- Carries the upper joint of a two-axis robot module on the side of the lower one.
- Datum: the upper joint's level axis, and its flange's front face.
- Upper flange: 86 mm across, 64 h7 spigot 2 mm high, twelve M4 screws on a 77 mm circle every 30 degrees, and a 3 mm dowel 2 mm proud on that circle, 45 degrees up to the left as seen from the front.
- Lower joint's pad: a level face 84.5 mm under the axis. M5 threads lie 32 and 54 mm behind the datum face, at -5.5, 11.5 and 28.5 mm to the left as seen from the front. Two 3 mm dowels stand 3 mm proud at 3 mm to the left, in the same two rows.
- The upper housing sweeps a radius of 55 mm from 13 mm behind the datum face, and of 58 mm from 30 mm behind it.
- The module runs behind a guard, as the turning housing and the link leave less than a finger's room between them.
- Load: 133 N m continuous and 217 N m peak, about either joint's axis; the two axes are square to each other.
- 300 a year, for rental use.

Two faces at right angles, joined past a turning housing, make an L. A welded corner would have to carry the full bending moment, so one 8 mm plate of 450 HB steel is cut by laser and bent. The inner radius of 24 mm, three thicknesses, suits quenched plate.

Bending is not accurate enough for crossed axes. Ring and sole are therefore milled square afterwards, 0.5 mm deep, which leaves 7.5 mm. The edges are milled too, so no laser-cut edge carries load.

The arm is 66 mm wide and offset 11.5 mm, to centre it on the pad's screws. It has no slot to lighten it. One of 32 x 28 mm would save less than 60 g and leave two legs of 17 mm: 217,000 x 6 / (34 x 8²) = 598 MPa at peak. Even with a radius of 8 mm, stress would gather at the slot's corners: about 1.42 times, to 850 MPa at peak and 520 at rated torque, against a yield near 1,100.

Such legs would not yield, but they could crack in time. A load swung from side to side would reverse the 520 MPa, and the rolled face of this plate endures some 350 at most. The full 66 mm see 133,000 x 6 / (66 x 8²) = 189 MPa at rated torque and 308 at peak. Where milling leaves 7.5 mm, these become 215 and 351. But 350 is the most to hope for. The usual factor for a hot-rolled skin, 0.32 at a strength of some 1,400, leaves 0.32 x 700 = 224. Rated torque has next to no margin against that, and peak torque exceeds it, so the arm too could crack in time.

Arm and bend are therefore shot-peened on both faces, after bending and before milling, which hinders cracks. One link must still be swung two million times at rated torque before any are rented out. Peak torque is for short spells only.

One pad dowel fits a round hole and the other a slot, so small errors in their spacing do not jam the joint.

The model, in build123d:

```python
"""Link bracket.

The z axis is the upper joint's axis, with z = 0 at its flange's front face and +z toward the back.
y is up, and +x is to the left as seen from the front.
"""

import math
from build123d import *

SLIP = 0.02
LEAD_IN = 0.5
CLEAR = {2: 2.4, 2.5: 2.7, 3: 3.4, 4: 4.5, 5: 5.5}
DOWEL_D, DOWEL_LENGTH, REAMED = 3, 8, 0.2  # ISO 2338; what a reamer takes
DOWEL_SLOT = (DOWEL_D + 1.5, DOWEL_D + SLIP)
AXIS_GAP = 140
PITCH_FACE = 43  # from the lower joint's axis to the upper flange's front face
FLANGE_T = 6
PILOT_D = 64
LOAD_PCD, LOAD_COUNT = 77, 12
FLANGE_DOWEL_ANGLE, FLANGE_DOWEL_H = 45, DOWEL_LENGTH - FLANGE_T  # it clocks the bracket, so that the encoder's zero outlasts a refit
PAD_R = 55.5
PAD_ALONG = 17
PAD_ACROSS = 22
PAD_DOWEL_DEPTH = 5  # in the lower joint's pad, where two dowels between the screws locate the link
BRACKET_D = 89
BLEND_R = 25
HEAD_SEAT_D, HEAD_SEAT_DEPTH = 7.5, 2
LINK_T = 8
SKIM, SKIM_D, SKIM_R = 0.5, 90, 4  # ring and sole are faced square to each other after bending
ARM_W, BEND_R, LINK_TIP, TIP_REBATE = 66, 24, 63, (4, 5)  # the arm has no slot: at rated torque it sees up to 215 MPa, and its rolled face may endure only some 220 reversed, so it is shot-peened
ARM_OFFSET = (BRACKET_D - ARM_W) / 2
LINK_FRONT, LINK_SOLE = SKIM - LINK_T, AXIS_GAP - PAD_R
SOLE_TOP = LINK_SOLE + SKIM - LINK_T
BEND_START = SOLE_TOP - BEND_R
FLANGE_SLOT_DEPTH, SOLE_DOWEL_DEPTH = FLANGE_DOWEL_H + LEAD_IN, DOWEL_LENGTH - PAD_DOWEL_DEPTH + LEAD_IN
STANDING = (Align.CENTER, Align.CENTER, Align.MIN)
HANGING = (Align.CENTER, Align.CENTER, Align.MAX)


def polar(radius, angle):
    return radius * math.cos(math.radians(angle)), radius * math.sin(math.radians(angle))


def spots(radius, angles):
    """Points on a circle, at the given angles or at so many even steps."""
    return [polar(radius, a) for a in (range(0, 360, 360 // angles) if isinstance(angles, int) else angles)]


def on_face(points, z, facing=1):
    """Places on a face that looks to the back, +z (1), or to the front, -z (-1)."""
    return [Pos(x, y, z) * Rot(0 if facing > 0 else 180, 0, 0) for x, y in points]


def reamed_hole(d, depth):
    """A blind hole from z = 0 down; the drill goes on under the reamer."""
    with BuildPart(mode=Mode.PRIVATE) as hole:
        Cylinder(d / 2, depth, align=HANGING)
        Cylinder((d - REAMED) / 2, depth + 1, align=HANGING)
    return hole.part


def at_radius(sketch, radius):
    return [v for v in sketch.vertices() if abs(math.hypot(v.X, v.Y) - radius) < 1e-3]


def dowel_slot(radius, angle):
    with BuildSketch(mode=Mode.PRIVATE) as outline:
        with Locations(polar(radius, angle)):
            SlotOverall(*DOWEL_SLOT, rotation=angle)
    return outline.sketch


def arm_outline(length):
    """The link's ring with so much straight arm under it."""
    with BuildSketch(mode=Mode.PRIVATE) as outline:
        with Locations((ARM_OFFSET, 0)):
            Rectangle(ARM_W, length, align=(Align.CENTER, Align.MAX))
        Circle(BRACKET_D / 2)
        fillet([v for v in at_radius(outline, BRACKET_D / 2) if v.Y < -1], BLEND_R)
    return outline.sketch


LOAD_HOLES = spots(LOAD_PCD / 2, LOAD_COUNT)
PAD_PATTERN = [(across * PAD_ACROSS / 2, along * PAD_ALONG) for across in (-1, 1) for along in (-1, 0, 1)]
PAD_DOWEL_PATTERN = [(across * PAD_ACROSS / 2, -PAD_ALONG / 2) for across in (-1, 1)]
LINK_HOLES, LINK_DOWELS = [[Pos(ARM_OFFSET + along, -LINK_SOLE, PITCH_FACE + across) * Rot(90, 0, 0) for across, along in pattern] for pattern in (PAD_PATTERN, PAD_DOWEL_PATTERN)]

with BuildPart(mode=Mode.PRIVATE) as skim:
    Cylinder(SKIM_D / 2 + SKIM_R, 2 * SKIM_R, align=STANDING)
    fillet(skim.edges().sort_by(Axis.Z)[0], SKIM_R)
with BuildPart() as link:
    extrude(Pos(0, 0, SKIM) * arm_outline(BEND_START), LINK_T, dir=(0, 0, -1))
    revolve(link.faces().sort_by(Axis.Y)[0], Axis((0, -BEND_START, SKIM + BEND_R), (-1, 0, 0)), 90)
    extrude(link.faces().sort_by(Axis.Z)[-1], LINK_TIP - SKIM - BEND_R)
    add(skim.part, mode=Mode.SUBTRACT)
    with Locations((ARM_OFFSET, -LINK_SOLE, LINK_TIP)):
        Box(BRACKET_D, 2 * SKIM, LINK_TIP, align=(Align.CENTER, Align.MAX, Align.MAX), mode=Mode.SUBTRACT)
        Box(BRACKET_D, 2 * TIP_REBATE[1], TIP_REBATE[0], align=HANGING, mode=Mode.SUBTRACT)
    CounterSinkHole(PILOT_D / 2, PILOT_D / 2 + LEAD_IN, LINK_T, counter_sink_angle=90)
    extrude(dowel_slot(LOAD_PCD / 2, FLANGE_DOWEL_ANGLE), FLANGE_SLOT_DEPTH, dir=(0, 0, -1), mode=Mode.SUBTRACT)
    with Locations(on_face(LOAD_HOLES, LINK_FRONT, -1)):
        CounterBoreHole(CLEAR[4] / 2, HEAD_SEAT_D / 2, HEAD_SEAT_DEPTH, LINK_T)
    with Locations(LINK_HOLES):
        Hole(CLEAR[5] / 2, LINK_T)
    with Locations(LINK_DOWELS[0]):
        add(reamed_hole(DOWEL_D + SLIP, SOLE_DOWEL_DEPTH), mode=Mode.SUBTRACT)
    extrude(LINK_DOWELS[1] * dowel_slot(0, 90), SOLE_DOWEL_DEPTH, dir=(0, 1, 0), mode=Mode.SUBTRACT)

result = link.part
```
